A robot's cable bundle must be held against twisting at two places, with its middle 28 mm from a sheet-metal wall. This piece stands on the wall and forms the near half of the clamp, up to a flat parting face through the bundle's middle; the bundle sits in a slit rubber grommet made for a 24 mm hole in a 10 mm plate, and a matching far half closes on it. At one of the places the clamp, already on its wall, goes in through an opening 46 mm wide, the loads are only the twist and light pull of the cables, the air is dry, and 1,000 are needed a year.

The grommet wants a 10 mm plate, so the saddle is cut from exactly that: 6061 plate, laser cut in profile and standing on its edge. Only two holes remain to be drilled, in a jig.

The profile is 42 mm wide, which leaves 2 mm each side in the 46 mm opening. It is 28 mm high, with a half round of 12 mm radius in its top.

Two 4.5 mm holes run the full height, 33 mm apart. Long M4 screws pass from outside the wall through the saddle into the far half, so the same two screws hold the saddle to the wall and close the clamp. The spacing puts each hole midway between the half round and the outer edge, with 2.25 mm of metal on both sides. That is thin, but the screws only press the saddle together.

The part in build123d (millimetres):

```python
"""Clamp saddle. Stands on a sheet-metal wall; two screws through it draw the far half down on the grommet round the cable bundle.

The origin is on the bundle's middle, which runs along z; the wall is at y = -28, and the parting face at y = 0.
"""

from typing import NamedTuple
from build123d import *

UP = (0, 0, 1)
BACK = (0, 1, 0)
PITCH = {3: 0.5, 4: 0.7, 5: 0.8, 6: 1, 10: 1.5}
TAP_DRILL = {3: 2.5, 4: 3.3, 5: 4.2, 6: 5, 10: 8.5}
CLEAR = {3: 3.4, 4: 4.5, 5: 5.5, 6: 6.6, 8: 9, 10: 11}


class Holes(NamedTuple):
    """Like holes: diameter or thread size, their mouths, the way in, and the depth of the hole or thread."""
    d: float
    at: list
    way: tuple
    depth: float
    kind: str = "drill"  # drill, flat (counterbore), ream or tap
    through: bool = False
    sink: float = 0  # diameter of a countersink

    @property
    def drilled(self):
        """Depth of the full diameter that the drill leaves."""
        return self.depth + (0 if self.through else 2 * PITCH[self.d] if self.kind == "tap" else 1 if self.kind == "ream" else 0)


def grid(xs, ys, zs):
    return [(x, y, z) for z in zs for y in ys for x in xs]


def either(value, middle=0):
    return (middle - value, middle + value)


PLATE = 10
CLAMP_REACH = 28
CLAMP_HALF = 21
CLAMP_BORE = 24
CLAMP_SCREWS = 16.5
SADDLE_HOLES = Holes(CLEAR[4], grid(either(CLAMP_SCREWS), [-CLAMP_REACH], [PLATE / 2]), BACK, CLAMP_REACH, through=True)


def spun(points):
    """A solid of revolution about Z from (radius, z) corners."""
    return Solid.revolve(Face(Wire.make_polygon([(r, 0, z) for r, z in points])), 360, Axis.Z)


def drill(*patterns):
    for holes in patterns:
        r, sink = holes.d / 2, holes.sink / 2
        points = [(0, 0), *([(sink, 0), (r, sink - r)] if sink else [(r, 0)]), (r, holes.depth)]
        if holes.through or holes.kind == "flat":
            points.append((0, holes.depth))
        else:
            core = {"tap": TAP_DRILL.get(holes.d, 0) / 2, "ream": r - 0.1}.get(holes.kind, r)
            points += [(core, holes.depth), (core, holes.drilled)] * (core < r) + [(0, holes.drilled + 0.6 * core)]
        with Locations(*[Plane(p, z_dir=holes.way) for p in holes.at]):
            add(spun(points), mode=Mode.SUBTRACT)


def clamp_half(back):
    """Half of a harness clamp, from the parting face through the bundle's middle to y = back."""
    with BuildSketch() as outline:
        Circle(CLAMP_BORE / 2 + 4)
        RectangleRounded(2 * CLAMP_HALF, 2 * abs(back), 2 if back > 0 else 0.5)
        Rectangle(4 * CLAMP_HALF, 4 * CLAMP_REACH, align=(Align.CENTER, Align.MIN if back > 0 else Align.MAX), mode=Mode.INTERSECT)
        Circle(CLAMP_BORE / 2, mode=Mode.SUBTRACT)
    return outline.sketch.face()


with BuildPart() as part:
    extrude(clamp_half(-CLAMP_REACH), PLATE, dir=UP)
    drill(SADDLE_HOLES)

result = part.part
```
